- Job: carry the output bearing of a joint actuator, so that the push rod's load goes into the housing.
- Datum: the actuator's mounting face, z 0, output toward +z.
- Bearing: crossed roller, 76 mm outside, 8 mm wide, from z −11.5 to −3.5. Its outer ring must be held fast.
- Gear housing: bore of 89 mm, end face at z −6, 108 mm outside, six M4 threads on a 101 mm circle and two M3 on 100 mm.
- A bracket closes on z 0; its M4 screws pass through this part.
- A clamping cover, 90.96 mm across, lies on the bearing below z −0.2, with eight M3 screws on an 83 mm circle.
- Moving parts begin at z −14. Inside, the turning shoulder has a radius of 32.2 mm.
- Load: 4 kN from the rod, at z 20.
- The actuator must hold together off its bracket.
- Sixteen a year.

The rod pulls 27.5 mm beyond the middle of the bearing: 4 kN × 0.0275 m = 110 N·m of tilt. The outer ring must therefore sit tight and square.

The part is round, so I turn it from 6061-T6. The seat is bored 75.98 mm, an interference of 0.02 mm, and ends on a 2 mm lip. It is 7.8 mm deep for a bearing of 8. The ring stands 0.2 mm proud, and the cover's screws clamp the ring and not the seat.

A 6 mm flange is gripped between housing and bracket, and a pilot of 88.96 mm centres it in the housing. A recess in the flange takes the cover below the mounting face.

The bracket's screws hold nothing on the bench. Two M3 screws of its own, with sunk heads, therefore keep the seat on the housing. The foot ends at z −13.5, 0.5 mm clear of the moving parts.

The model, in CadQuery:

```python
"""Bearing seat. The crank bearing is pressed in up to its lip; its flange is clamped between gear housing and bracket."""

import cadquery as cq

LEAD = 0.5                                 # lead-in chamfer
SLIP = 0.04
HOUSING_FIT = 0.02
CLEAR = {3: 3.4, 4: 4.5, 5: 5.5, 6: 6.6, 8: 9}
CRANK_BEARING = (60, 76, 8)
SEAT_LIP_R = 35.5
SEAT_FOOT_Z = -13.5
PRESSER_R = 45.5
PRESSER_GAP = 0.2
FLANGE_R = 54
SPRING_ROOM_R = 44.5
COVER_Z = -6
FRONT_BEARING_Z = -11.5

SEAT_COUNTERBORE = (6, 3.2)

BEARING_TOP_Z = FRONT_BEARING_Z + CRANK_BEARING[2]
SEAT_TOP_Z = BEARING_TOP_Z - PRESSER_GAP
HOUSING_R = (CRANK_BEARING[1] - HOUSING_FIT) / 2
SEAT_R = SPRING_ROOM_R - SLIP / 2

# The turned section (r, z), with its chamfers
BEARING_SEAT = [
    (SEAT_LIP_R, SEAT_FOOT_Z + 0.3),
    (SEAT_LIP_R + 0.3, SEAT_FOOT_Z),
    (SEAT_R - LEAD, SEAT_FOOT_Z),
    (SEAT_R, SEAT_FOOT_Z + LEAD),
    (SEAT_R, COVER_Z),
    (FLANGE_R - LEAD, COVER_Z),
    (FLANGE_R, COVER_Z + LEAD),
    (FLANGE_R, -LEAD),
    (FLANGE_R - LEAD, 0),
    (PRESSER_R + 0.3, 0),
    (PRESSER_R, -0.3),
    (PRESSER_R, SEAT_TOP_Z),
    (HOUSING_R + LEAD, SEAT_TOP_Z),
    (HOUSING_R, SEAT_TOP_Z - LEAD),
    (HOUSING_R, FRONT_BEARING_Z),
    (SEAT_LIP_R, FRONT_BEARING_Z),
]

seat = cq.Workplane("XZ").polyline(BEARING_SEAT).close().revolve(360, (0, 0), (0, 1))

# Mount holes
seat = (
    seat.copyWorkplane(cq.Workplane("XY"))
    .polarArray(50.5, 0, 360, 6)
    .hole(CLEAR[4])
)

# Seat holes
seat = (
    seat.copyWorkplane(cq.Workplane("XY"))
    .polarArray(50, 90, 360, 2)
    .cboreHole(CLEAR[3], *SEAT_COUNTERBORE)
)

# Presser holes
seat = (
    seat.copyWorkplane(cq.Workplane("XY", origin=(0, 0, SEAT_TOP_Z)))
    .polarArray(41.5, 0, 360, 8)
    .hole(3)
)

result = seat
```
